Design the front plate of a robot joint, between the gear and the customer's moving link. It passes 194 N m peak and 260 N m of tilt, clamped by the link's bolts. Links are changed often.

Zero is the link's face; measure rearward.

- Link: 85 mm rim; sixteen M4 on 77 from 0°, passing through.
- Gear: face at 6.5, 66 mm centring bore. Eight M3 cap screws on 77 from 33.75° hold the plate when no link is fitted; a 3.1 mm hole on the same circle, at 11.25°, takes a dowel. A 68 × 1 O-ring lies in a groove in the gear's face, 68 to 70.7 mm across, and seals against the plate. A thin gear sleeve, 61 to 64 mm across, starts at 8.3, and a fast-turning 32 mm nut at 9.6.
- Cable tube, from the front: flange 33.8 × 1.5, with an 18.96 mm sleeve behind it and a 19 × 1 O-ring round that. A 2 mm ring covers the flange, with six M2 × 6 screws on 25 from 0°. It must stay clear of the link.

Grease lies behind the plate and must not pass. We build 1,200 a year.

Sixteen bolt holes and eight screw heads share one circle, which leaves about 2.3 mm of metal between neighbours. With frequent link changes as well, I take 7075, which yields at nearly twice the stress of 6061. It is turned in two chuckings and drilled from the face, except for the dowel hole, which is drilled from behind.

The plate is 6.5 mm thick. M3 heads sink into 3.3 mm counterbores and stay 0.3 mm below the link. A 65.96 mm pilot, 1 mm long, centres the plate in the gear and ends 0.8 mm before the thin sleeve.

The tube's flange and its ring lie in a 34 mm pocket, 3.9 mm below the link's face, so the ring ends 0.4 mm short of the link. The M2 holes are blind to keep grease in. Their drill points reach 8.2 mm, so a 31 mm hub runs back to 9 mm to cover them. It still clears the nut by 0.6 mm. The groove for the tube's O-ring is 0.8 mm deep, for about 18% squeeze. The gear's O-ring seals on the plate's flat back, inside the bolt holes, whose inner edges lie on 72.5 mm.

CAD program (build123d, mm):

```python
"""Output disc."""

import math
from collections import namedtuple
from build123d import *

Pattern = namedtuple("Pattern", "circle count first odd", defaults=[0])  # odd: how far the last one stands out of step
FRONT, REAR = 180, 0  # the side from which a hole or screw enters
OUTPUT_D = 85
SPLINE_Z = 6.5
RECESS_D, RECESS, INSERT_D, INSERT_T = 66, 0.4, 34, 2
EDGE = 0.4
OUTPUT_HOLES = Pattern(77, 16, 0)  # standard face: size 25 hat-type output, 16 x M4 on 77
OUTPUT_SCREWS, INSERT_SCREWS = Pattern(OUTPUT_HOLES.circle, 8, 33.75), Pattern(25, 6, 0)
SINK_D, SINK = 6, 3.3  # counterbores for M3 heads
INSERT_TAP, INSERT_DRILLED = 3.2, 4  # blind, so that no grease passes the tube's O-ring
TAP_DRILL = {2: 1.6, 2.5: 2.05, 3: 2.5, 4: 3.3}
CLEAR = {2: 2.4, 2.5: 2.9, 3: 3.4, 4: 4.5}
POINT, MOUTH = 140, 0.2  # drill point; chamfer at a hole's mouth
PILOT = 0.04
DOWEL_D = 3
DOWEL_HOLE = 4.2
DOWEL_DRILL = 2.8
DOWEL_DRILLED = 4.8
DOWEL_TIGHT = DOWEL_D - 0.02
DISC_PILOT_D = 66
DISC_PILOT = 1
GROOVE_W = 1.35
GROOVE = 0.8
DISC_DOWEL = Pattern(OUTPUT_HOLES.circle, 1, 11.25)
TUBE_FLANGE_T = 1.5
DISC_HUB_D = 31
DISC_HUB_Z = 9
SLEEVE_D = 19
TUBE_Z = RECESS + INSERT_T
POCKET_Z = TUBE_Z + TUBE_FLANGE_T


def corners(rows):
    """The section's corners as (radius, z), with its chamfers cut."""
    plain, out = [Vector(row[0] / 2, row[1]) for row in rows], []
    for k, (row, here) in enumerate(zip(rows, plain)):
        near = (plain[k - 1], plain[(k + 1) % len(rows)])
        out += [here + (other - here).normalized() * row[2] for other in near] if len(row) > 2 else [here]
    return [(round(p.X, 4), round(p.Y, 4)) for p in out]


def section(rows):
    with BuildSketch(Plane.XZ) as sketch:
        Polygon(*corners(rows), align=None)
    return sketch.sketch


def around(pattern, z=0, side=REAR):
    angles = [pattern.first + 360 * k / pattern.count + pattern.odd * (k == pattern.count - 1) for k in range(pattern.count)]
    return [Rot(0, 0, angle) * Pos(pattern.circle / 2, 0, z) * Rot(side, 0, 0) for angle in angles]


def point(d):
    """The length of a drill's point."""
    return d / 2 / math.tan(math.radians(POINT / 2))


def hole(*steps, mouth=MOUTH, tip=0):
    """A stepped hole from z = 0 downward: (diameter, depth) for each step."""
    rows, top = [(0, 0), (steps[0][0] + 2 * mouth, 0)], mouth
    for d, depth in steps:
        rows += [(d, -top), (d, -depth)]
        top = depth
    with BuildPart() as cutter:
        revolve(section(list(dict.fromkeys(rows + [(0, -top - tip)]))), Axis.Z)
    return cutter.part


def dowel_hole(d):
    return hole((d, DOWEL_HOLE), (DOWEL_DRILL, DOWEL_DRILLED), tip=point(DOWEL_DRILL))


OUTPUT_DISC = [
    (INSERT_D, RECESS, 0.2), (RECESS_D - 2 * RECESS, RECESS), (RECESS_D, 0), (OUTPUT_D, 0, EDGE), (OUTPUT_D, SPLINE_Z, 0.2),
    (DISC_PILOT_D - PILOT, SPLINE_Z), (DISC_PILOT_D - PILOT, SPLINE_Z + DISC_PILOT, EDGE), (DISC_HUB_D, SPLINE_Z + DISC_PILOT),
    (DISC_HUB_D, DISC_HUB_Z, EDGE), (SLEEVE_D, DISC_HUB_Z, 0.3), (SLEEVE_D, POCKET_Z + GROOVE_W, 0.3), (SLEEVE_D + 2 * GROOVE, POCKET_Z + GROOVE_W),
    (SLEEVE_D + 2 * GROOVE, POCKET_Z, 0.2), (INSERT_D, POCKET_Z)]

with BuildPart() as disc:
    revolve(section(OUTPUT_DISC), Axis.Z)
    with Locations(*around(OUTPUT_HOLES, 0, FRONT)):
        add(hole((CLEAR[4], SPLINE_Z)), mode=Mode.SUBTRACT)
    with Locations(*around(OUTPUT_SCREWS, 0, FRONT)):
        add(hole((SINK_D, SINK), (CLEAR[3], SPLINE_Z), mouth=0), mode=Mode.SUBTRACT)
    with Locations(*around(INSERT_SCREWS, POCKET_Z, FRONT)):
        add(hole((2, INSERT_TAP), (TAP_DRILL[2], INSERT_DRILLED), tip=point(TAP_DRILL[2])), mode=Mode.SUBTRACT)
    with Locations(*around(DISC_DOWEL, SPLINE_Z)):
        add(dowel_hole(DOWEL_TIGHT), mode=Mode.SUBTRACT)

result = disc.part
```
